- Insulating barrier between three switch poles; it covers 600 V copper that stays live at OFF.
- Datum: x from the cover's left edge, y back from its face, z from its lower edge.
- Left support: an earthed steel lip, back face y 258.5, x 253 to 283, z 28 to 418, with 4.2 mm holes at x 273.5, z 58, 178, 268, 388.
- Poles: 92 mm high, centred at z 91, 223 and 355, from x 322 rightward. Top and bottom of each have a groove along x, 4 mm wide, 3.5 mm deep, centred at y 259.75.
- Two 4 mm thick arms swing through the barrier at z 168 and 278, from x 296 rightward.
- Limits: right side x 393, roof z 440.5, a moving lever up to z 19.
- Poles and arms are in place first; the barrier then slides 75 mm to the right into position.
- Yearly need: 400.

Since the shield slides in sideways past fitted poles and arms, all five of its cut-outs are open to the right. What remains between them is a comb.

It is routed from 2.5 mm GPO-3, a flame-resistant glass-polyester sheet that insulates. A flat outline needs no mould.

Each pole's cut-out is 87 mm high, while the groove floors lie 85 mm apart. The comb's edges therefore stand 2.5 mm deep in the grooves with 1 mm to spare, and no straight gap is left above or below a pole. At each pole's left end a straight gap stays open, under 3 mm wide, too narrow for a finger. The sheet has 0.75 mm of play on each face in the 4 mm grooves, so it slides without forcing.

The arms' slots are 9 mm wide, 2.5 mm clear on each side. Inside corners of the cut-outs have a 2.5 mm radius, which a 4 mm cutter can follow. The left edge overlaps the steel lip by 20 mm, for four rivets.

The part in CadQuery (millimetres):

```python
"""Line shield. Shuts off the straps, which stay live at OFF. Its teeth slide into grooves of the poles.

Drawn flat: x is the brief's x, y is the brief's z. z = 0 is the back face, at the brief's y 261, and z runs forward.
"""

import cadquery as cq

WIDTH = 400
HEIGHT = 446
WALL = 2
INSET = 3.5
RIGHT = WIDTH - INSET - WALL
ROOF = HEIGHT - INSET - WALL
MID = HEIGHT / 2
POLE_PITCH = 132
POLE_Z = [MID + i * POLE_PITCH for i in (-1, 0, 1)]
POLE_X = 322
LINER_T = 1.5
POLE_SIDE = 46
CARRIER_X = (-29, 30)
CROSSBAR_X = POLE_X + CARRIER_X[0]
LEVER_Z = 14
LEVER_T = 5
BAIL_T = 4
ARM_OFF = 53
SCREEN_X = 253
SCREEN_Z = (28, HEIGHT - 28)
SCREEN_LIP = 30
VENT_PITCH = (16, 7.5)
SHIELD_T = 2.5
GROOVE = 3.5
SHIELD_RIVETS = [(20.5, MID + i * VENT_PITCH[1]) for i in (-22, -6, 6, 22)]  # match the four holes in the steel lip


def patch(xs, ys, r):
    return (
        cq.Workplane("XY")
        .center(sum(xs) / 2, sum(ys) / 2)
        .rect(xs[1] - xs[0], ys[1] - ys[0])
        .extrude(SHIELD_T)
        .edges("|Z")
        .fillet(r)
    )


def about(size, middle=0):
    return middle - size / 2, middle + size / 2


end = RIGHT - LINER_T - 2
step = SCREEN_X + SCREEN_LIP + 5
shield = (
    patch((SCREEN_X + 10, end), SCREEN_Z, 3)
    .union(patch((step, end), (LEVER_Z + LEVER_T + 2, ROOF - 4), 3))
    .edges("|Z")
    .edges(cq.selectors.BoxSelector((step - 1, SCREEN_Z[0] - 1, 0), (step + 1, SCREEN_Z[1] + 1, SHIELD_T)))
    .fillet(3)
)
for z in POLE_Z:
    shield = shield.cut(patch((POLE_X - 2, WIDTH), about(2 * (POLE_SIDE - GROOVE + 1), z), 2.5))
for s in (-1, 1):  # the bail's arms
    shield = shield.cut(patch((CROSSBAR_X - 2, WIDTH), about(BAIL_T + 5, MID + s * (ARM_OFF + BAIL_T / 2)), 2.5))

result = (
    shield.faces(">Z")
    .workplane(origin=(0, 0, 0))
    .pushPoints([(SCREEN_X + x, z) for x, z in SHIELD_RIVETS])
    .hole(4.2)
)
```
